- Job: carries a motor's magnets and drives a 100:1 strain wave reducer in a robot joint, at up to 3,000 rpm and 4.8 N m.
- Datum: the end face of the reducer's input. That input is a Ø42 boss with six M3 threads, 5 deep, on Ø35.5.
- Magnet ring: bore 51, from -0.5 to 26.5, bonded on.
- Ball bearing: 25 × 37 × 7, from 31.5 to 38.5, pressed on.
- Brake disc: slides on two flats 23 apart, from 43.5 to 51.5; 2 N m.
- Encoder ring: bore 24, 5 long, bonded on with its outer face at 60, where the shaft must end.
- A Ø17 tube stands inside the whole length and must not be touched.
- All of these go on from the far end.
- Starts and stops are frequent, so inertia matters.
- 1,800 a year.

Seen from the output, rotor inertia counts 100² times, so I choose aluminium over steel, and 7075 because the walls get thin. It is turned, with every diameter falling toward the far end so that each piece slides on in turn.

The near end has a 2.5 mm deep register for the Ø42 boss and a Ø54 collar that stops the magnets. Their seat is Ø50.96, for a film of retaining compound. At 4.8 N m the bond carries 188 N over some 4,200 mm², under 0.05 MPa. Six M3 × 30 screws pass through the 26 mm long body and grip 4 mm in the reducer.

The bearing's journal is Ø25.01. Behind it the shaft drops to Ø24.8, so the bearing is pressed only over the last 7.5 mm. The bore is 19, which leaves 1 mm all round the tube. The flats start at 42.5 and leave 2 mm of wall. A small step at 55 sets the encoder ring.

CAD program (OpenSCAD, mm):

```openscad
// Large rotor shaft. z runs toward the far end; the datum, the end face of the reducer's input, lies on z = 47.5.

$fn = 96;
eps = 0.01;

clear_3 = 3.4;  // clearance hole
lead_in = 0.5;
// room for retaining compound, a close sliding fit, and a k6 journal
bond_gap = 0.04;
slip_gap = 0.02;
bearing_grip = 0.01;

// reducer's input
in_d = 42;
in_pcd = 35.5;
in_z = 47.5;

// motor casing
casing_end = 86;
hub_end = 89;
rotor_l = 30;

// motor
stack_z = 49;
rotor_bore = 51;

// shafts
rear_z = 79;
bore = 19;
flats = 23;
ring_bore = 24;

brake_h = 15;  // brake

// rear bearing, 6805
rear_bore = 25;
rear_w = 7;

shaft_register = 2.5;
carrier_foot = 7;
ring_h = 2;
ring_hub = 3;
ring_gap = 0.5;

shaft_z = in_z - shaft_register;
rotor_end = in_z + rotor_l - 4;
brake_end = casing_end + brake_h;
carrier_z = brake_end + carrier_foot;
shaft_end = carrier_z - ring_gap;

journal = rear_bore + bearing_grip;
collar = rotor_bore + 3;
seat = rotor_bore - bond_gap;
end = ring_bore - slip_gap;
rotor_z = stack_z - 2;
ring_z = shaft_end - ring_h - ring_hub;
free = rear_bore - 0.2;
free_z = rear_z + rear_w + 0.5;

shaft_outside = [
    [collar, shaft_z],
    [collar, rotor_z],
    [seat, rotor_z],
    [seat, rotor_end - lead_in],
    [seat - 2 * lead_in, rotor_end],
    [journal + 2, rotor_end],
    [journal + 2, rear_z],
    [journal, rear_z],
    [journal, free_z],
    [free, free_z + lead_in],
    [free, ring_z],
    [end, ring_z],
    [end, shaft_end - 0.3],
    [end - 0.6, shaft_end]
];

// from the far end back to the reducer
shaft_inside = [
    [bore, shaft_end],
    [bore, in_z],
    [in_d, in_z],
    [in_d, shaft_z + lead_in],
    [in_d + 2 * lead_in, shaft_z]
];

// A solid of revolution about z through [diameter, z] corners.
module turned(corners) {
    rotate_extrude()
        polygon([for (c = corners) [c[0] / 2, c[1]]]);
}

module shaft() {
    difference() {
        turned(concat(shaft_outside, shaft_inside));

        for (a = [0 : 60 : 300])
            rotate([0, 0, a])
                translate([in_pcd / 2, 0, in_z - eps])
                    cylinder(d = clear_3, h = rotor_end - in_z + 2 * eps);

        // flats for the brake's disc
        for (side = [-1, 1])
            translate([side * (flats + 4) / 2 - 2, -10, hub_end + 1])
                cube([4, 20, 30]);
    }
}

shaft();
```
